Each coil of a 600 V reactor has two leads that run forward to bare copper terminals. This part covers a lead.

- The lead is three enamelled wires side by side, 14.9 mm wide and 8.5 mm high together, with edges of 1.2 mm radius.
- From the front edge of the coil's binding, the terminal's foot begins 89 mm forward.
- On the way the lead passes the coil's front turns with 1.0 mm between them.
- The terminal is brazed on first, and is wider than the lead.
- It must hold the three wires together and stand the heat of a coil that reaches 170 °C.
- 7,200 a year.

With the terminal already on, a ready-made tube cannot be slipped over the lead. Glass tape can be wound on in place, pulls the three wires together and stands the heat.

The wall is 0.6 mm. Where one turn of tape laps the last, in 5 mm bands every 13 mm, it is 0.9 mm. That is the limiting size, since it has to pass through the 1.0 mm between lead and front turns.

The sleeve starts at the binding and is 87 mm long, which stops it 2 mm short of the terminal's foot. Inside it follows the bundle, 14.9 x 8.5 mm.

The part in CadQuery (millimetres):

```python
"""Lead sleeve. Lapped tape round the three wire ends, from the binding to the terminal."""

import cadquery as cq

TURN = 8.5  # room for one enamelled turn
LAYER = 4.7  # room for one enamelled wire across the lead
WIRE_EDGE = 1.2
TAPE_T = 0.4
LAP_HEIGHT = 0.3  # where tape lies on tape
BUILD = 3 * LAYER + 2 * TAPE_T
LEAD_SLEEVE_T = 0.6
LEAD_SLEEVE_LENGTH = 87
LEAD_LAP_WIDTH = 5
LEAD_LAP_PITCH = 13


def rounded_bar(thickness, length, start=0):
    """The wire ends' outline, grown by thickness, as a bar along -y."""
    return (
        cq.Workplane("XZ", origin=(0, -start, 0))
        .rect(BUILD + 2 * thickness, TURN + 2 * thickness)
        .extrude(length)
        .edges("|Y")
        .fillet(WIRE_EDGE + thickness)
    )


lapped = LEAD_SLEEVE_T + LAP_HEIGHT
sleeve = rounded_bar(LEAD_SLEEVE_T, LEAD_SLEEVE_LENGTH)
for y in range(0, LEAD_SLEEVE_LENGTH, LEAD_LAP_PITCH):
    sleeve = sleeve.union(rounded_bar(lapped, LEAD_LAP_WIDTH, y))
sleeve = sleeve.cut(rounded_bar(0, LEAD_SLEEVE_LENGTH))

result = sleeve
```
